- Body of a benchtop spin coater, carried by one person: splash bowl above, dry motor cavity below; 400 a year.
- Places: angle from the right (rear 90°)/height over the bench, mm.
- Lid: 254 outside, rim 214; drip lip 224.2 wide, 1 deep. Reed switch 5.8×25, −112°, radius 118.5, leads into the cavity.
- Motor, 67 wide over its brush holders, enters from above with its deck, under which a hose fitting reaches out to radius 37.4; deck 104×4 at 182, four M4 on radius 45 from 33°; seal plug bore 106.4, top 192.
- Cover: 249×6 at 12, six M4 on radius 118.5 from 15°.
- Wall: drain pipe 48.3/38.1, 90°/171; purge M14, 90°/69.5; cord M20, 76.5°/56; breaker 36×17, 57.5°/50.5; spare port 20, 119.5°/91.5; vacuum valve, 33°/66; keypad pivot M16, 0°/79.5; lock rod 4.8, −90°/147.
- Latch: M4, −90°/158 and 207. Rear hinge: M5, 10 deep, x ±38/200, ±32/187.5.
- Ceiling 143: gas manifold, lid lock, seven cable posts.
- Acetone, isopropanol; 100 N pull on the locked lid.

The bowl has to survive acetone and the machine has to be carried, so the housing is polypropylene. At 400 a year a mould this large doesn't pay: it is turned from a billet, then milled for the ports.

The 225.4 mm bowl leaves 0.6 mm round the lid's lip, so drips fall inside. The trough's floor is at 153 mm and the drain's bore starts 1 mm lower, so liquid runs out. A central dome rises 39 mm above the trough and keeps the motor's opening out of the liquid. Its 76 mm bore passes the 67 mm motor and, with 0.6 mm to spare, the hose fitting under the deck; a ledge round it carries the deck.

The bowl's wall is 14.3 mm thick. The hinge's holes go 12.4 mm deep and stay blind, so no screw leaks.

The cavity's wall is 12.7 mm, so the switch's lead hole comes down on top of it. A groove under the ceiling widens the cavity to 240 mm there and lets the leads out.

The model, in FreeCAD:

```python
"""Housing."""

import math
import FreeCAD as App
import Part
from FreeCAD import Vector

BODY_R, WALL, EDGE = 127, 12.7, 0.5
FOOT_H = 12
RIM_Z, BOWL_R = 214, 112.7
TROUGH_Z, TROUGH_FILLET = 153, 19
DOME_Z, DOME_R, DOME_SHOULDER_Z = 192, 71, 178
CAVITY_R, CEILING_Z, MOTOR_BORE_R = BODY_R - WALL, 143, 38
WIRE_GROOVE_R, WIRE_GROOVE_H = 120, 10
COVER_RECESS_R = 124.8
COVER_T = 6
COVER_SCREW_R = 118.5
GASKET_W = 3.2
GASKET_H = 1.7
PANEL_R, PANEL_CUT, PANEL_UP = 116, (58, 24, 10.5), 18  # flats inside the wall, for the breaker's clips and the pivot's nut
SWITCH_ANGLE = -112
SWITCH_R = 118.5
SWITCH_D = 6
SWITCH_L = 25
SWITCH_DRILL = 5.9
LEAD_HOLE_D = 5.3
PLUG_H = 3
WELD_GAP = 0.1
PIN_PLAY = 0.1
PORT_Z = 69.5
PURGE_ANGLE, PURGE_SEAT_R, PURGE_RECESS_D, PURGE_THREAD = 90, 123, 22.2, 14
GLAND_ANGLE = 76.5
GLAND_Z = 56
GLAND_SEAT_R = 126
GLAND_THREAD = 20
GLAND_AF = 24
BREAKER_ANGLE, BREAKER_Z, BREAKER_SEAT_R = 57.5, 50.5, 122
BEZEL_W = 42
BEZEL_H = 22
BREAKER_W = 36
BREAKER_H = 17
BLANK_ANGLE, BLANK_Z, BLANK_FACE_R, BLANK_D, BLANK_T, BLANK_STEM_D = 119.5, 91.5, 125.3, 40, 3, 20
GLAND_SEAT_D, BLANK_SEAT_D = GLAND_AF + 5, BLANK_D + 0.2
BEZEL_SEAT, BREAKER_CUT = (BEZEL_W + 1, BEZEL_H + 1, 3.5), (BREAKER_W + 0.2, BREAKER_H + 0.2, 2.1)
HINGE_GRIP = 15
HINGE_SPOTS = [(38, 200), (32, 187.5)]
LATCH_Y = -140.5
LATCH_Z = 200
LEVER_FRONT = 13
LEVER_TAIL_T = 4
LATCH_BASE_FACE = 1.5
LATCH_SCREW_UP = (7, -42)
LATCH_GRIP = 4
ROD_Z = 147
ROD_D = 4.8
ROD_BORE = 5
ROD_L = 40
ROD_HEAD_H = 1.5
BOLT_D = 6
BOLT_BORE = 6.2
BOLT_OUT = 1
BOLT_STROKE = 6
BOLT_GAP = 0.5
LOCK_FLANGE_T = 2
LOCK_PITCH = 28
ROD_Y = LATCH_Y - LEVER_FRONT + LEVER_TAIL_T + ROD_HEAD_H
ROD_TRAVEL = LATCH_Y + LATCH_BASE_FACE - ROD_Y
ROD_BORE_L = ROD_L + ROD_TRAVEL + 1
DRAIN_Z = 171
DRAIN_D = 48.3
DRAIN_BORE = 38.1
DRAIN_FROM = 117
DECK_R = 52
DECK_T = 4
DECK_DOWN = 6
DECK_SCREW_R = 45
DECK_Z, DECK_SEAT_R = DOME_Z - DECK_DOWN - DECK_T, DECK_R + 0.1
HUB_R = 57.15
HUB_SOCKET_R = 53.2
HUB_LEAD_IN = 1.5
VALVE_ANGLE, VALVE_Z, VALVE_SEAT_R = 33, 66, 126
VALVE_W = 31.75
VALVE_H = 38.1
VALVE_BASE_L = 12.5
VALVE_L = 28.5
CAP_FLANGE = 14
VALVE_HOLES = (24, 24)
VALVE_FLAT = (VALVE_W + 12, VALVE_H + 0.4, 3)
PILOT_Y = 16
FITTING_HOLES = (16, 10)
MANIFOLD_XY = (10, 55)
MANIFOLD_H = 24
MANIFOLD_SCREW_X, MANIFOLD_SCREW_Y = 36, -7
POST_STUD = (4, 8)
POSTS = {"gas": (20, 60, 180), "link": (-30, 60, 90), "lid": (SWITCH_ANGLE, 60, 90), "motor": (-65, 72, -90),
         "sensor": (-132, 62, 0), "encoder": (198, 62, 90), "motor earth": (166, 66, 90)}
CASE_GAP = 6.35
TILT_MAX = 46
PIVOT_Z = 79.5
BOSS_PLAY = 0.25
PIVOT_THREAD = 16
TILT_PIN_R, TILT_PIN_ANGLE, TILT_PIN_D, TILT_PIN_L, TILT_PIN_OUT = 18, 90 - TILT_MAX / 2, 5, 20, 7.5
RING = {"008": (4.47, 1.78)}
GROOVE = {1.78: (2.4, 1.4)}  # cord: groove's width, and the squeezed height
SLIDING_H = 1.55  # the lock rod's O-ring is squeezed only 13%, so that the rod slides
PITCH = {3: 0.5, 4: 0.7, 5: 0.8, PIVOT_THREAD: 1.5}
NUT = {PIVOT_THREAD: (24, 8)}  # flats, height
INSERT_D, INSERT_L = {4: 5}, 8  # brass, pressed in hot
HINGE_SCREW = (5, 25)
LATCH_SCREW = (4, 12)
COVER_SCREW = (4, 16)
DECK_SCREW = (4, 12)
VALVE_SCREW = (4, 65)
MANIFOLD_SCREW = (4, 35)
LOCK_SCREW = (3, 8)
FLIP = App.Placement(Vector(), App.Rotation(Vector(1, 0, 0), 180))
TO_REAR = App.Placement(Vector(), App.Rotation(Vector(1, 0, 0), -90))
TO_FRONT = App.Placement(Vector(), App.Rotation(Vector(1, 0, 0), 90))


def pos(x, y, z=0):
    return App.Placement(Vector(x, y, z), App.Rotation())


def about_z(angle):
    return App.Placement(Vector(), App.Rotation(Vector(0, 0, 1), angle))


def lift(z):
    return pos(0, 0, z)


def on_wall(angle, z, r):
    """A place on the drum: z points outward, y up."""
    return about_z(angle) * App.Placement(Vector(r, 0, z), App.Rotation(Vector(1, 1, 1), 120))


def on_circle(r, count, z=0, start=0):
    return [about_z(start + 360 * k / count) * pos(r, 0, z) for k in range(count)]


def on_corners(pitch, z=0):
    return [pos(i * pitch[0] / 2, j * pitch[1] / 2, z) for i in (-1, 1) for j in (-1, 1)]


def drum_y(x):
    return round(math.sqrt(BODY_R**2 - x**2), 1)


ROD_AT, ROD_MOUTH = (pos(0, y, ROD_Z) * TO_FRONT for y in (ROD_Y, -BODY_R))
ROD_GLAND = (ROD_D + 2 * SLIDING_H, GROOVE[RING["008"][1]][0])
LOCK_AT = pos(0, ROD_Y + ROD_L + BOLT_GAP + BOLT_D / 2, CEILING_Z)
DRAIN_AT = on_wall(90, DRAIN_Z, DRAIN_FROM)
SWITCH_AT = about_z(SWITCH_ANGLE) * pos(SWITCH_R, 0, RIM_Z)
PURGE_AT, GLAND_AT = on_wall(PURGE_ANGLE, PORT_Z, PURGE_SEAT_R), on_wall(GLAND_ANGLE, GLAND_Z, GLAND_SEAT_R)
BREAKER_AT, BLANK_AT = on_wall(BREAKER_ANGLE, BREAKER_Z, BREAKER_SEAT_R), on_wall(BLANK_ANGLE, BLANK_Z, BLANK_FACE_R)
VALVE_BASE_AT, VALVE_MIDDLE = on_wall(VALVE_ANGLE, VALVE_Z, VALVE_SEAT_R), pos(0, (VALVE_H - VALVE_W) / 2)
VALVE_AT = VALVE_BASE_AT * lift(VALVE_BASE_L)
CAP_AT = VALVE_AT * lift(VALVE_L)
VALVE_OUTLET, VALVE_PILOT = VALVE_BASE_AT * FLIP, VALVE_BASE_AT * pos(0, PILOT_Y) * FLIP
SPINDLE = about_z(VALVE_ANGLE)
DECK_AT = SPINDLE * lift(DECK_Z)
MANIFOLD_AT = pos(*MANIFOLD_XY, CEILING_Z)
POST_SEATS = [about_z(angle) * pos(r, 0, CEILING_Z) * about_z(turn) * FLIP for angle, r, turn in POSTS.values()]
BOSS_AT = on_wall(0, PIVOT_Z, BODY_R + CASE_GAP - BOSS_PLAY)
PANEL_TOPS = [about_z(angle - 90) * pos(0, PANEL_R - PANEL_CUT[1] / 2, z + PANEL_UP)
              for angle, z in ((0, PIVOT_Z), (BREAKER_ANGLE, BREAKER_Z))]
PIVOT_THREAD_L = BODY_R + CASE_GAP - BOSS_PLAY - PANEL_R + NUT[PIVOT_THREAD][1] + PITCH[PIVOT_THREAD]
HINGE_SEATS = [pos(s * x, drum_y(x) + HINGE_GRIP, z) * TO_REAR for x, z in HINGE_SPOTS for s in (-1, 1)]
LATCH_SEATS = [pos(0, -BODY_R - LATCH_GRIP, LATCH_Z + up) * TO_FRONT for up in LATCH_SCREW_UP]
LOCK_SEATS = [LOCK_AT * seat * FLIP for seat in on_circle(LOCK_PITCH / 2, 2, -LOCK_FLANGE_T)]
COVER_SEATS = [seat * FLIP for seat in on_circle(COVER_SCREW_R, 6, FOOT_H, 15)]
TILT_PIN_SEATS = [BOSS_AT * seat for seat in on_circle(TILT_PIN_R, 2, 0, TILT_PIN_ANGLE)]
DECK_SEATS = [DECK_AT * seat for seat in on_circle(DECK_SCREW_R, 4, DECK_T)]
DECK_INSERTS = [seat * lift(-DECK_T) for seat in DECK_SEATS]
VALVE_SEATS = [CAP_AT * seat for seat in on_corners(VALVE_HOLES, CAP_FLANGE)]
MANIFOLD_SEATS = [MANIFOLD_AT * pos(s * MANIFOLD_SCREW_X, MANIFOLD_SCREW_Y, -MANIFOLD_H) * FLIP for s in (-1, 1)]


def outline(points):
    """A closed face through corners (r, z), or (r, z, radius) where they are rounded; the last one is sharp."""
    corners = [Vector(-point[0], 0, point[1]) for point in points]
    edges = []
    here = corners[-1]
    for k, point in enumerate(points):
        corner = corners[k]
        if len(point) == 2:
            edges.append(Part.LineSegment(here, corner).toShape())
            here = corner
            continue
        radius = point[2]
        back = (corners[k - 1] - corner).normalize()
        ahead = (corners[k + 1] - corner).normalize()
        half = back.getAngle(ahead) / 2
        start = corner + back * (radius / math.tan(half))
        middle = corner + (back + ahead).normalize() * (radius / math.sin(half) - radius)
        end = corner + ahead * (radius / math.tan(half))
        edges.append(Part.LineSegment(here, start).toShape())
        edges.append(Part.Arc(start, middle, end).toShape())
        here = end
    return Part.Face(Part.Wire(edges))


def pocket(seats, width, height, radius, depth):
    """Rounded rectangles, extruded down each seat's z."""
    box = Part.makeBox(width, height, depth, Vector(-width / 2, -height / 2, -depth))
    block = box.makeFillet(radius, [e for e in box.Edges if e.BoundBox.ZLength > depth / 2])
    return [block.transformed(seat.toMatrix()) for seat in seats]


def holes(seats, d, depth):
    drill = Part.makeCylinder(d / 2, depth, Vector(0, 0, -depth))
    return [drill.transformed(seat.toMatrix()) for seat in seats]


def tapped(seats, d, length):
    """Blind threads for screws of that length: the tap goes 1.5 pitches further, its drill 3."""
    return (holes(seats, d, length + 1.5 * PITCH[d])
            + holes(seats, round((d - PITCH[d]) * 20) / 20, length + 3 * PITCH[d]))


def dome_socket():
    """Corners of the dome's bore from the top down: lead-in, the hub O-ring's land, the deck's seat."""
    return [(HUB_SOCKET_R + EDGE, DOME_Z), (HUB_SOCKET_R, DOME_Z - HUB_LEAD_IN), (HUB_SOCKET_R, DECK_Z + DECK_T - EDGE),
            (DECK_SEAT_R, DECK_Z + DECK_T - EDGE), (DECK_SEAT_R, DECK_Z), (MOTOR_BORE_R, DECK_Z)]


seat_z = FOOT_H + COVER_T
section = outline([
    (COVER_RECESS_R, FOOT_H), (BODY_R - EDGE, FOOT_H), (BODY_R, FOOT_H + EDGE), (BODY_R, RIM_Z - EDGE),
    (BODY_R - EDGE, RIM_Z), (BOWL_R + EDGE, RIM_Z), (BOWL_R, RIM_Z - EDGE),
    (BOWL_R, TROUGH_Z, TROUGH_FILLET), (DOME_R, TROUGH_Z, TROUGH_FILLET), (DOME_R, DOME_SHOULDER_Z, 12),
    (HUB_R, DOME_Z), *dome_socket(), (MOTOR_BORE_R, CEILING_Z),
    (WIRE_GROOVE_R, CEILING_Z), (WIRE_GROOVE_R, CEILING_Z - WIRE_GROOVE_H), (CAVITY_R, CEILING_Z - WIRE_GROOVE_H),
    (CAVITY_R, seat_z), (COVER_RECESS_R - GASKET_W, seat_z), (COVER_RECESS_R - GASKET_W, seat_z + GASKET_H),
    (COVER_RECESS_R, seat_z + GASKET_H)])
housing = section.revolve(Vector(0, 0, 0), Vector(0, 0, 1), 360)

cuts = []
# Drain, level with the trough's floor
cuts += holes([DRAIN_AT * FLIP], DRAIN_D + WELD_GAP, WALL)
cuts += holes([DRAIN_AT], DRAIN_BORE, DRAIN_FROM - (BOWL_R + DOME_R) / 2)
# Purge inlet, cord gland, breaker and spare port
cuts += holes([PURGE_AT * FLIP], PURGE_RECESS_D, WALL)
cuts += holes([PURGE_AT], PURGE_THREAD, WALL)
cuts += holes([GLAND_AT * FLIP], GLAND_SEAT_D, WALL)
cuts += holes([GLAND_AT], GLAND_THREAD, WALL + 1)
cuts += pocket([BREAKER_AT * FLIP], *BEZEL_SEAT, WALL)
cuts += pocket([BREAKER_AT], *BREAKER_CUT, WALL)
cuts += holes([BLANK_AT * lift(-BLANK_T) * FLIP], BLANK_SEAT_D, WALL)
cuts += holes([BLANK_AT], BLANK_STEM_D, WALL)
# Valve's flat, with room for its two fittings
cuts += pocket([VALVE_BASE_AT * VALVE_MIDDLE * FLIP], *VALVE_FLAT, WALL)
for place, d in zip((VALVE_OUTLET, VALVE_PILOT), FITTING_HOLES):
    cuts += holes([place * FLIP], d, WALL + 1)
cuts += holes(VALVE_SEATS, VALVE_SCREW[0], VALVE_SCREW[1] + WALL)
# Lid lock: the rod's bore and its O-ring's gland, crossed by the bolt's
cuts += holes([ROD_AT], ROD_BORE, ROD_BORE_L)
cuts += holes([ROD_MOUTH], *ROD_GLAND)
cuts += holes([LOCK_AT * FLIP], BOLT_BORE, BOLT_OUT + BOLT_STROKE + EDGE)
cuts += tapped(LOCK_SEATS, *LOCK_SCREW)
# Controller's pivot, lid switch, screws
cuts += pocket(PANEL_TOPS, *PANEL_CUT, CEILING_Z)
cuts += holes([BOSS_AT], PIVOT_THREAD, PIVOT_THREAD_L)
cuts += holes(TILT_PIN_SEATS, TILT_PIN_D + PIN_PLAY, TILT_PIN_L - TILT_PIN_OUT)
cuts += holes([SWITCH_AT], SWITCH_D, PLUG_H + 1)
cuts += holes([SWITCH_AT], SWITCH_DRILL, PLUG_H + SWITCH_L)
cuts += holes([SWITCH_AT], LEAD_HOLE_D, RIM_Z - CEILING_Z + 0.5)
cuts += tapped(HINGE_SEATS, *HINGE_SCREW)
cuts += tapped(LATCH_SEATS, *LATCH_SCREW)
cuts += holes(DECK_INSERTS, INSERT_D[DECK_SCREW[0]], INSERT_L + 2)
cuts += tapped(MANIFOLD_SEATS, *MANIFOLD_SCREW)
cuts += tapped(POST_SEATS, *POST_STUD)
cuts += tapped(COVER_SEATS, *COVER_SCREW)
for tool in cuts:
    housing = housing.cut(tool)

result = housing.removeSplitter()
Part.show(result)
```
